This is the base of a shut-off valve for silane and nitrogen, vacuum to 10 bar; 3,000 a year. Heights are from its underside. It bolts to a block 38.1 mm square with four M5 screws on a 30.18 mm square. The inlet is central and the outlet 7.75 mm off, both 4.6 mm bore, with seal counterbores 7.4 x 0.6 mm.

Inside, a stack of 26 mm rings and foils seals metal-to-metal at 8.5 mm. On it, from 19.3 to 21.1 mm, lies a 25.7 mm washer with three tabs, 4 mm round on a 24.5 mm circle, which must not turn. An actuator with an M30 x 1 nose clamps the stack with 10 kN at 40 N m; its 38.1 mm shell starts at 33 mm and must not touch. Leaks collect in a ring groove at 17.5 mm and must reach a helium probe outside.

Pure gas and a metal-to-metal seal on the floor call for 316L, electropolished. I turn boss and chamber from bar, then mill the flange, flutes and tab notches.

The chamber is 26.1 mm wide, with a cone above it that leads the foils in. The 36 mm boss stops at 31 mm, which leaves 2 mm under the shell, so the stack takes all the clamp load. Four upright flutes of 5 mm radius make room for the screw heads. They leave 1.2 mm of wall at the thread relief, where the whole section is about 270 mm²: 10,000 / 270 = 37 MPa, which 316L carries easily.

The three notches are 4.3 mm wide, for play round the tabs, and start at 18.8 mm, so the washer never rests in them. They stay inside the thread's core. A 1.2 mm hole at 17.5 mm, between two flutes, leads leaks out.

CAD program (build123d, mm):

```python
"""Body."""

import math
from build123d import *

BREAK = 0.3
RELIEF_W = 2
RELIEF_OVER = 0.2
VENT_D = 1.2  # sniffer hole at the back
BASE, BASE_H, BASE_R = 38.1, 8, 0.6
BOLT_SQUARE, BOLT_D, BOLT_MOUTH = 30.18, 5.3, 5.7  # for four M5
BOSS_D, BODY_H, BOSS_EDGE = 36, 31, 0.5
NECK_D, NECK_R = 33.4, 2
FLUTE_R, FLUTE_BLEND = 5, 1  # room for the screw heads
PORT_OFFSET, PORT_D, C_SEAL_D, C_SEAL_H = 7.75, 4.6, 7.4, 0.6  # ports to the block, with their seals' counterbores
FLOOR_Z, CHAMBER_D, CHAMBER_TOP, BONNET_THREAD = 8.5, 26.1, 21, 30
FUNNEL_D, FUNNEL_TOP = 28.4, 23  # 30 degree lead-in for the rings and the foils
RIM_H = 6
FOIL = 0.1
BACKING_FOILS = 2
CLAMP_VENT_H = 2.7
TABS = 3
TAB_CIRCLE = 24.5
NOTCH_D = 4.3
NOTCH_Z = 18.8
FOIL_Z = FLOOR_Z + RIM_H
CLAMP_Z = FOIL_Z + (1 + BACKING_FOILS) * FOIL
SNIFFER_Z = CLAMP_Z + CLAMP_VENT_H
UP = (Align.CENTER, Align.CENTER, Align.MIN)


def outline(corners):
    """Corners (diameter, z) or (diameter, z, chamfer) of a turned contour, as points (radius, z)."""
    points = [Vector(c[0] / 2, c[1]) for c in corners]
    result = []
    for i, (point, corner) in enumerate(zip(points, corners)):
        sides = (points[i - 1], points[(i + 1) % len(points)])
        result += [point + (side - point).normalized() * corner[2] for side in sides] if corner[2:] else [point]
    return [(p.X, p.Y) for p in result]


def half_section(corners):
    with BuildSketch(Plane.XZ) as sketch:
        Polygon(*outline(corners), align=None)
    return sketch.sketch


def groove(d, root_d, z, width):
    """Section of a groove from the diameter d to its root, its middle at z."""
    return half_section([(root_d, z - width / 2), (d, z - width / 2), (d, z + width / 2), (root_d, z + width / 2)])


def to_back(z):
    """On the axis at z, pointing to +y."""
    return Location((0, 0, z), (-90, 0, 0))


BODY_FOOT = [(NECK_D, BASE_H + NECK_R), (NECK_D + 2 * NECK_R, BASE_H)]
BODY_BORE = [(BONNET_THREAD, BODY_H), (BONNET_THREAD, FUNNEL_TOP), (FUNNEL_D, FUNNEL_TOP), (CHAMBER_D, CHAMBER_TOP),
             (CHAMBER_D, FLOOR_Z), (0, FLOOR_Z)]
BODY_RELIEF = (FUNNEL_D, BONNET_THREAD + RELIEF_OVER, FUNNEL_TOP + RELIEF_W / 2, RELIEF_W)

with BuildPart() as body:
    with BuildSketch():
        RectangleRounded(BASE, BASE, BASE_R)
    extrude(amount=BASE_H)
    chamfer(body.edges().filter_by(Plane.XY), BREAK)
    with BuildSketch(Plane.XY.offset(BASE_H + NECK_R)) as boss:
        Circle(BOSS_D / 2)
        with GridLocations(BOLT_SQUARE, BOLT_SQUARE, 2, 2):
            Circle(FLUTE_R, mode=Mode.SUBTRACT)
        fillet([v for v in boss.vertices() if v.Y and math.isclose(math.hypot(v.X, v.Y), BOSS_D / 2)], FLUTE_BLEND)
    extrude(amount=BODY_H - BASE_H - NECK_R)
    chamfer(body.edges().group_by(Axis.Z)[-1], BOSS_EDGE)
    revolve(half_section([(0, BASE_H + NECK_R), *BODY_FOOT, (0, BASE_H)]))
    with Locations((0, 0, BASE_H + NECK_R)):  # neck
        Torus(NECK_D / 2 + NECK_R, NECK_R, mode=Mode.SUBTRACT)
    with Locations((0, 0, BASE_H)), GridLocations(BOLT_SQUARE, BOLT_SQUARE, 2, 2):
        Cylinder(FLUTE_R, NECK_R, align=UP, mode=Mode.SUBTRACT)
        CounterSinkHole(BOLT_D / 2, BOLT_MOUTH / 2, counter_sink_angle=90)
    revolve(half_section([(0, BODY_H), *BODY_BORE]), mode=Mode.SUBTRACT)  # chamber
    revolve(groove(*BODY_RELIEF), mode=Mode.SUBTRACT)
    with Locations((0, 0, NOTCH_Z)), PolarLocations(TAB_CIRCLE / 2, TABS):
        Cylinder(NOTCH_D / 2, BODY_H, align=UP, mode=Mode.SUBTRACT)
    with Locations((0, 0, 0), (PORT_OFFSET, 0, 0)):  # inlet and outlet
        Hole(PORT_D / 2)
        Cylinder(C_SEAL_D / 2, C_SEAL_H, align=UP, mode=Mode.SUBTRACT)
    with Locations(to_back(SNIFFER_Z)):
        Cylinder(VENT_D / 2, BOSS_D, align=UP, mode=Mode.SUBTRACT)

result = body.part
```
